Design one of the two uprights of a camera mast on a greenhouse robot; 40 a year of this hand.

Take the top of the mast's steel foot plate as zero, and the mast's middle as the centre line. The upright starts 109 from the middle and ends 192 from it, under a steel seat plate whose underside is 625 up. That plate tilts 4° down toward the robot's arm, at right angles to the splay. It carries a camera hood of about 2.5 kg, 120 high. Three cross bars, 25 mm square, meet the upright's inner side at 52, 212 and 412 up.

The camera's 5 mm lead should run protected inside. It comes from the inner side near the foot and leaves through a 9 mm hole in the seat plate, over the upright's axis. Someone will lean on the hood, so allow 100 N sideways.

A closed section protects the lead and gives the cross bars a flat face, so the upright is square steel tube, 25 by 25 with a 2 mm wall. It is sawn and drilled, S235 welds to the plates and bars, and the mast is powder coated once it is welded.

The tube is weakest at the lead's entry hole near the foot. If this upright alone took the 100 N at the hood's top, that section would see 72 Nm. With a section modulus of about 780 mm³ left there, that is some 92 MPa, about 40% of yield.

Going out 83 mm over 625 is a splay of 7.5°. The tube is therefore 631 long, with both ends cut at 7.5° to stand flat on the foot and under the seat. The top cut also slopes 4° the other way to follow the seat's tilt.

The top stays open under the seat's hole. The lead enters by a 13 mm hole in the inner wall, 24 from the foot along the tube's axis, which leaves room for a grommet over the cut edge.

The part in build123d (millimetres):

```python
"""Front post, drawn upright on its own axis: zero is the middle of its foot, z runs up the tube, x toward the mast's middle and y away from the arm.
It is built as the rear post, then mirrored."""

import math
from build123d import *

def sin(degrees):
    return math.sin(math.radians(degrees))


def cos(degrees):
    return math.cos(math.radians(degrees))


def tan(degrees):
    return math.tan(math.radians(degrees))


SHEET = 3
POST = 25
POST_WALL = 2
SPLAY = 7.5
MAST_FOOT_T = 10
HOOD_AT = (240, -18.5, 637)
HOOD_TILT = 4


def outline(*points):
    """A face through these corners; a third number rounds that corner, or chamfers it if negative."""
    corners, ends = [Vector(*p[:2]) for p in points], []
    for k, at in enumerate(corners):
        size = points[k][2] if len(points[k]) > 2 else 0
        a, b = (corners[k - 1] - at).normalized(), (corners[(k + 1) % len(corners)] - at).normalized()
        half = a.get_angle(b) / 2
        back = size / tan(half) if size > 0 else -size
        ends.append((at + a * back, at + (a + b).normalized() * size * (1 / sin(half) - 1) if size > 0 else None, at + b * back))
    with BuildSketch() as sketch:
        with BuildLine():
            for k, (start, crown, end) in enumerate(ends):
                if (start - ends[k - 1][2]).length > 1e-6:
                    Line(ends[k - 1][2], start)
                if crown is not None:
                    ThreePointArc(start, crown, end)
                elif (end - start).length > 1e-6:
                    Line(start, end)
        make_face()
    return sketch.sketch


def turned(*profile, at=Location(), mode=Mode.ADD):
    """Revolves a profile of radii and heights about the z axis of a place."""
    plane = Plane(at)
    revolve(at * (Plane.XZ * outline(*profile)), Axis(plane.origin, plane.z_dir), mode=mode)


def facing(origin, z, x=None):
    """A place whose z axis points that way."""
    return Plane(origin, x_dir=x, z_dir=z).location


def holes(profile, places):
    """Cuts a hole of this profile (radii and depths) at each place, down its z axis."""
    with BuildPart() as cutter:
        turned((0, -profile[0][1]), *[(r, -depth) for r, depth in profile], *([(0, -profile[-1][1])] if profile[-1][0] else []))
    with Locations(*places):
        add(cutter.part, mode=Mode.SUBTRACT)


def plain(d, depth, above=0):
    return [(d / 2, -above), (d / 2, depth)]


def box_tube(w, h, wall, z0, z1, start=(0, 0), end=(0, 0)):
    """A length of box section along z; start and end: mitre and bevel of the two cuts."""
    with BuildSketch() as section:
        RectangleRounded(w, h, 1.5 * wall)
        RectangleRounded(w - 2 * wall, h - 2 * wall, 0.5 * wall, mode=Mode.SUBTRACT)
    extrude(Pos(0, 0, z0 - 2 * w) * section.sketch, z1 - z0 + 4 * w)
    split(bisect_by=Plane((0, 0, z0), z_dir=(-tan(start[0]), -tan(start[1]), 1)), keep=Keep.TOP)
    split(bisect_by=Plane((0, 0, z1), z_dir=(-tan(end[0]), -tan(end[1]), 1)), keep=Keep.BOTTOM)


POST_TOP = HOOD_AT[2] - HOOD_AT[1] * tan(HOOD_TILT) - SHEET / cos(HOOD_TILT)
POST_LENGTH = (POST_TOP - MAST_FOOT_T) / cos(SPLAY)
POST_BEVEL = math.degrees(math.atan(tan(HOOD_TILT) / cos(SPLAY)))
POST_CABLE_AT, POST_CABLE_HOLE = 24, 13


def make_rear_post():
    with BuildPart() as part:
        box_tube(POST, POST, POST_WALL, 0, POST_LENGTH, (SPLAY, 0), (SPLAY, POST_BEVEL))
        holes(plain(POST_CABLE_HOLE, POST_WALL), [facing((-POST / 2, 0, POST_CABLE_AT), (-1, 0, 0))])
    return part.part


piece = make_rear_post()
plane = Plane.YZ

with BuildPart() as part:
    add(piece)
    mirror(about=plane, mode=Mode.REPLACE)

result = part.part
```
